Twelve wound teeth form the stator of a servo motor, and this sheet is one layer of one tooth with its share of the yoke; stacks are 60.2 mm long, and about 41 million sheets are needed a year. From the shaft axis, with the tooth along x, the rotor needs a 72 mm bore, the ring is shrunk into a 118 mm housing bore with 0.1 mm of interference, a 4 mm pin in the housing reaches in to a radius of 57.7 mm, and an insulator's 2.4 mm peg enters at x = 55.3. Each tooth is wound before the ring is closed, neighbouring teeth must then hold together without other parts, and each carries about 0.78 mWb from the magnets at up to 250 Hz.

Alternating flux at 250 Hz calls for thin, coated electrical steel: M270-35A, 0.35 mm thick. Tens of millions of sheets call for a progressive stamping die.

The tooth is 10 mm wide, which puts 0.78 mWb / (10 x 60.2 mm) = 1.3 T in it and leaves some margin before saturation. The yoke carries half of that flux each way. It is 6.5 mm deep behind the tooth but, as its inner edge is straight, only 4.7 mm at the joints. That puts 0.39 mWb / (4.7 x 60.2 mm) = 1.4 T there, a little more than in the tooth and still short of saturation. The peg hole and the pin's notch both lie on the tooth's centre line, where the flux parts to either side, so they cost little.

Each 30° segment has a round tongue of 1.2 mm radius on one side and a socket with 0.03 mm of play on the other. The tongue's centre stands 0.8 mm beyond the joint, so it catches by 0.3 mm a side. Wound segments slide together along the axis and cannot pull apart.

The shoe tips leave slots about 2.5 mm wide at the bore. The notch is 4.06 mm wide for the 4 mm pin.

The part in FreeCAD (millimetres):

```python
"""Stator lamination. A round dovetail locks it to its neighbour. The notch in its back lines the sheets up, and in the top segment it takes the stator pin."""

import math
import FreeCAD as App
import Part
from FreeCAD import Vector

stator_seat_r = 59
stator_pin = (4, 8)
slots = 12
bore_r = 36
shrink_fit = 0.1  # on the diameter
stator_r = stator_seat_r + shrink_fit / 2
lamination = 0.35
tooth_half, yoke_x, shoe_x, shoe_tip = 5, 52.5, 38.1, (36.2, 8.4)
tongue_at, tongue_r, tongue_play = (56.7, 0.8), 1.2, 0.03  # its middle stands off the joint, so that it locks by 0.3 a side
peg_x = 55.3
peg_hole = 2.5
notch_x = 57.5
notch_play = 0.06

origin, z_axis = Vector(0, 0, 0), Vector(0, 0, 1)


def slope(angle):
    return math.tan(math.radians(angle))


def bend_arc(before, point, after, radius):
    """Start, middle and end of the arc that rounds the corner at point."""
    back, on = (before - point).normalize(), (after - point).normalize()
    half = back.getAngle(on) / 2
    return [point + back * (radius / math.tan(half)), point + (back + on).normalize() * (radius / math.sin(half) - radius), point + on * (radius / math.tan(half))]


def corner_arc(before, corner, after):
    """The arc at a corner (u, v, radius); the point alone if it is sharp."""
    a, b, c = (Vector(p[0], p[1], 0) for p in (before, corner, after))
    return bend_arc(a, b, c, corner[2]) if len(corner) > 2 else [b]


def outline(points):
    """A face through corners (u, v) or (u, v, radius)."""
    arcs = [corner_arc(points[k - 2], points[k - 1], p) for k, p in enumerate(points)]
    edges = []
    for k, arc in enumerate(arcs):
        edges.append(Part.LineSegment(arcs[k - 1][-1], arc[0]).toShape())
        if len(arc) == 3:
            edges.append(Part.Arc(*arc).toShape())
    return Part.Face(Part.Wire(edges))


def wedge(x):
    """Half the width of a segment at x along its tooth."""
    return x * slope(180 / slots)


def tooth_outline(back):
    """Tooth and shoe, with the yoke cut off square at back."""
    half = [(shoe_tip[0] - 3, shoe_tip[1] - 0.8), (*shoe_tip, 0.4), (shoe_x, tooth_half, 0.5), (yoke_x, tooth_half, 0.5), (yoke_x, wedge(yoke_x)), (back, wedge(back))]
    return outline([*[(x, -y, *r) for x, y, *r in half], *reversed(half)])


def tongue(radius, angle):
    """The round of the dovetail, at the joint that lies at angle."""
    at = Vector(tongue_at[0], tongue_at[1], 0)
    # the seam faces across the joint, clear of the finished wall
    round_ = Part.makeCylinder(radius, lamination, at).rotated(at, z_axis, -90)
    return round_.rotated(origin, z_axis, angle)


def stator_notch():
    width = stator_pin[0] + notch_play
    return Part.makeBox(stator_pin[0], width, lamination, Vector(notch_x, -width / 2, 0))


sheet = tooth_outline(stator_r + 1).extrude(Vector(0, 0, lamination))
sheet = sheet.common(Part.makeCylinder(stator_r, lamination))
sheet = sheet.cut(Part.makeCylinder(bore_r, lamination).rotated(origin, z_axis, 180))
sheet = sheet.fuse(tongue(tongue_r, 180 / slots))
sheet = sheet.cut(tongue(tongue_r + tongue_play, -180 / slots))
sheet = sheet.cut(Part.makeCylinder(peg_hole / 2, lamination, Vector(peg_x, 0, 0)))
sheet = sheet.cut(stator_notch())

result = sheet.removeSplitter()
Part.show(result)
```
